- Body-side half of a baby toy's swinging arm, including its shoulder bearing.
- Datum: the shoulder axis where it crosses the arm's flat seam; depths run toward the body.
- Outer half: meets it on the seam, with 1.8 mm sockets 18.5 and 31 mm below the axis. Shared outline: 15.8 mm wide at the shoulder, 17.4 at the cuff, from 8.8 mm above to 37.8 below, with a thumb in front.
- Body: face at 6.2 mm; journal 10.24 mm across from there to 11.4; then a pocket 14.4 mm across to 15.4, open to the hollow body. The body closes round the joint in two halves.
- At 16.2 mm deep a sprung finger with a nose of 1 mm radius, free at radius 4.5, must give ten clicks a turn. Opposite it a switch tip, free at radius 5.2, closes when lifted 0.4 mm.
- Swing: about 117° each way.
- Test: 90 N outward at the hand, 30 mm below the axis; 0.34 N m of twist.
- 150,000 a year.

Because the body closes in halves, the bearing can be moulded in one with the arm: a 10 mm peg, a 13.8 mm flange that the journal traps, and a click wheel on the end. No screw or key has to carry the pull.

That pull bends the peg with 90 x 30 = 2,700 N mm. With a 4.3 mm bore the peg sees about 30 MPa, against some 42 MPa at yield for ABS, so it needs a test. In a sharp corner at the arm's flat face ABS would crack first, so a 0.5 mm radius rounds the peg's root there. The stress still peaks in it at about twice the 30 MPa, past yield, so the test must show that the root holds. With the play taken up, 0.12 mm sideways and 0.2 mm along the axis, a sharp mouth of the body's journal would ride on that radius. The designer of the body's two halves is asked for a 0.6 mm chamfer on it, which then clears the radius by 0.2 mm. The bore keeps the peg's wall under 3 mm.

The wheel has ten V notches. Its points reach radius 5.8 and lift the switch by 0.6 mm; in a notch the switch is free.

The arm's wall is 2 mm. A spine and a cross rib root the peg in it. Two 1.7 mm pins locate the outer half, and a ridge along the wall starts the ultrasonic weld.

CAD program (CadQuery, mm):

```python
"""Left arm inner. The seam lies on z = 0 and the shoulder's axis on z, with the body toward -z; the arm hangs along -y."""

import math

import cadquery as cq

DRAFT = 0.6  # ribs, bosses and bores, degrees
PLAY = 0.2  # along the shoulder's axis: from the arm to the body's face, and from the flange to the journal's end
WELD_RIDGE = (0.6, 0.35)  # energy director of an ultrasonic weld, which melts into the other half: width, height
PILOT_D = 1.8
SHOULDER_FACE = 6.2  # from the arm's seam to the torso
SHOULDER_SEAT = 11.4  # inner end of the journal
ARM_WALL = 2
ARM_RIB = 1.1
ARM_BULGE = [(0, -8.8), (5.2, -6.8), (7.5, -1.5), (7.9, 3.6), (7.2, 6), (5.3, 6.9)]
ARM_CUFF = [(5.3, 6.9), (6.3, 12), (8, 17.5), (8.7, 22.2), (7.8, 24.7), (5, 25.6)]
ARM_HAND = [(5, 25.6), (5.5, 30), (5, 34.4), (3, 37), (0, 37.8)]
THUMB = (4.5, 2.4, 34.4)  # in front of the axis, radius, tip
ARM_POSTS = (18.5, 31)
POST_D = 2.6  # with a peg
PEG_D = 10
PEG_ROOT = 0.5  # radius where the peg meets the arm's flat face; the journal's mouth needs a 0.6 chamfer to clear it
PEG_BORE = (4.4, 5.4)  # from the seam, from its end
PEG_FLANGE = (6.9, SHOULDER_SEAT + PLAY, 13.8)  # radius, from, to
WHEEL = (5.9, 4.9, 10, 18.2)  # the click wheel on the peg's end: radius of its points and notches, count, end

AXIS = ((0, 0), (0, 1))  # profiles are (radius, length) and turn about their plane's y
SHOULDER = cq.Plane(origin=(0, 0, 0), xDir=(1, 0, 0), normal=(0, 1, 0))  # radius, depth under the seam


def polar(r, angle):
    return r * math.cos(math.radians(angle)), r * math.sin(math.radians(angle))


def smooth(sketch, points, ends):
    """A fair curve through the points, with those directions at its ends."""
    run = [0.0]
    for a, b in zip(points, points[1:]):
        run.append(run[-1] + math.dist(a, b))
    return sketch.spline(points, tangents=[cq.Vector(*e).normalized() for e in ends], parameters=run, scale=False)


def peg(d, length, y=0, z=0, draft=DRAFT):
    """Round, d across at z, and narrowing along its length, which is negative downward; a negative draft widens it."""
    end = d / 2 - abs(length) * math.tan(math.radians(draft))
    return (
        cq.Workplane("XZ", origin=(0, y, z))
        .polyline([(0, 0), (d / 2, 0), (end, length), (0, length)])
        .close()
        .revolve(360, *AXIS)
    )


def rib(w, h, length, y=0):
    """w by h on the seam, and widening downward."""
    more = length * math.tan(math.radians(DRAFT))
    return (
        cq.Workplane("XY", origin=(0, y, -length))
        .rect(w + 2 * more, h + 2 * more)
        .extrude(length, taper=DRAFT)
    )


def energy_director(path):
    """The ridge that starts an ultrasonic weld, along points of the seam and rising along z."""
    points, half = [cq.Vector(*p) for p in path], WELD_RIDGE[0] / 2
    ways = [(b - a).normalized() for a, b in zip(points, points[1:])]
    section = [(-half, -0.1), (half, -0.1), (half, 0), (0, WELD_RIDGE[1]), (-half, 0)]
    wires = []
    for p, before, after in zip(points, ways[:1] + ways, ways + ways[-1:]):
        way = before + after
        plane = cq.Plane(origin=p, xDir=cq.Vector(0, 0, 1).cross(way), normal=way)
        wires.append(cq.Wire.makePolygon([plane.toWorldCoords(q) for q in section], close=True))
    return cq.Workplane(obj=cq.Solid.makeLoft(wires, True))


def arm_axis(x=0):
    """For half a turn about the arm's own line, below its seam."""
    return cq.Plane(origin=(x, 0, 0), xDir=(-1, 0, 0), normal=(0, 0, 1))


def arm_rows(inset):
    """The arm's outline, so far under its skin: (radius, length)."""
    return [
        (0, -8.8 + inset),
        (5.2 - 0.6 * inset, -6.8 + 0.8 * inset),
        (7.5 - inset, -1.5),
        (7.8 - inset, 3.6),
        (5.4 - inset, 6.9 - 0.6 * inset),
        (6.3 - inset, 12),
        (8 - inset, 17.5),
        (8.6 - inset, 22.2),
        (5.1 - inset, 25.6 - 0.7 * inset),
        (5.5 - inset, 30),
        (5 - inset, 34.2),
        (2.8 - 0.5 * inset, 37 - inset),
        (0, 37.6 - inset),
    ]


def arm_room(inset):
    (_, top), *rows, (_, tip) = arm_rows(inset)
    below = (
        cq.Workplane("XY", origin=(0, 0, -20))
        .box(198, 198, 20 - SHOULDER_FACE + PLAY + inset, centered=(True, True, False))
    )
    return (
        cq.Workplane(cq.Plane(origin=(0, 0, 0), xDir=(1, 0, 1), normal=(1, 0, -1)))
        .polyline([(0, top + 0.3), (1.5, top + 0.3), *rows, (1, tip), (0, tip)])
        .close()
        .revolve(360, *AXIS)
        .cut(below)
    )


def click_wheel():
    """V notches that meet in points, on the end of the shoulder's peg."""
    point, notch, count, end = WHEEL
    wires = []
    for z, more in ((end, 0), (PEG_FLANGE[2], (end - PEG_FLANGE[2]) * math.tan(math.radians(DRAFT)))):
        corners = [polar((point if k % 2 else notch) + more, 180 * k / count) for k in range(2 * count)]
        star = cq.Wire.makePolygon([cq.Vector(x, y, -z) for x, y in corners], close=True)
        wires.append(star.fillet2D(0.3, star.Vertices()))
    return cq.Workplane(obj=cq.Solid.makeLoft(wires, True))


# the arm and its thumb
profile = smooth(cq.Workplane(arm_axis()), ARM_BULGE, ((1, 0.05), (-1, 0.25)))
profile = smooth(profile, ARM_CUFF, ((0.12, 1), (-1, 0.2)))
profile = smooth(profile, ARM_HAND, ((0.15, 1), (-1, 0.05)))
half = profile.close().revolve(180, *AXIS)

ahead, r, tip = THUMB
thumb = (
    cq.Workplane(arm_axis(-ahead))
    .moveTo(0, tip)
    .threePointArc((r * math.sqrt(0.5), tip - r + r * math.sqrt(0.5)), (r, tip - r))
    .lineTo(r - 0.2, ARM_HAND[0][1] - 1.5)
    .lineTo(0, ARM_HAND[0][1] - 1.5)
    .close()
    .revolve(180, *AXIS)
)

# posts, a spine and a cross rib that root the shoulder's peg
inside = (
    rib(ARM_RIB, ARM_POSTS[0] + 9, 9, y=-(ARM_POSTS[0] - 9) / 2)
    .union(rib(18, ARM_RIB, 9))
    .union(peg(PEG_BORE[0] + 3, -9, draft=-DRAFT))
)
for w in ARM_POSTS:
    inside = inside.union(peg(POST_D, -9, y=-w, draft=-DRAFT))
inside = inside.intersect(arm_room(ARM_WALL / 2))

half = half.union(thumb).cut(arm_room(ARM_WALL)).union(inside)

for w in ARM_POSTS:
    half = half.union(peg(PILOT_D - 0.1, 2.4, y=-w, draft=2))
for s in (1, -1):
    half = half.union(energy_director([(s * r, -w) for r, w in arm_rows(ARM_WALL / 2)[1:-1]]))

# the shoulder's peg
flange, z0, z1 = PEG_FLANGE
journal, collar, face = PEG_D / 2, PEG_D / 2 + PEG_ROOT + 0.1, SHOULDER_FACE - PLAY

# the collar carries the root's radius where the round arm has no flat
shaft = (
    cq.Workplane(SHOULDER)
    .polyline([(0, 4.4), (collar, 4.4), (collar, z0 - 1), (flange, z0 - 1), (flange, z1), (0, z1)])
    .close()
    .revolve(360, *AXIS)
)

# leaves the arm's flat face, the rounded root and the peg
root_mid = PEG_ROOT * (1 - math.sqrt(0.5))
around = (
    cq.Workplane(SHOULDER)
    .moveTo(journal + PEG_ROOT, face)
    .lineTo(40, face)
    .lineTo(40, z0)
    .lineTo(flange, z0)
    .lineTo(journal, z0 - 0.08)
    .lineTo(journal, face + PEG_ROOT)
    .threePointArc((journal + root_mid, face + root_mid), (journal + PEG_ROOT, face))
    .close()
    .revolve(360, *AXIS)
)

result = (
    half.union(shaft)
    .cut(around)
    .union(click_wheel())
    .cut(peg(PEG_BORE[0], -WHEEL[3]))
    .cut(peg(PEG_BORE[1], WHEEL[3] - z1 + 1, z=-WHEEL[3]))
)
```
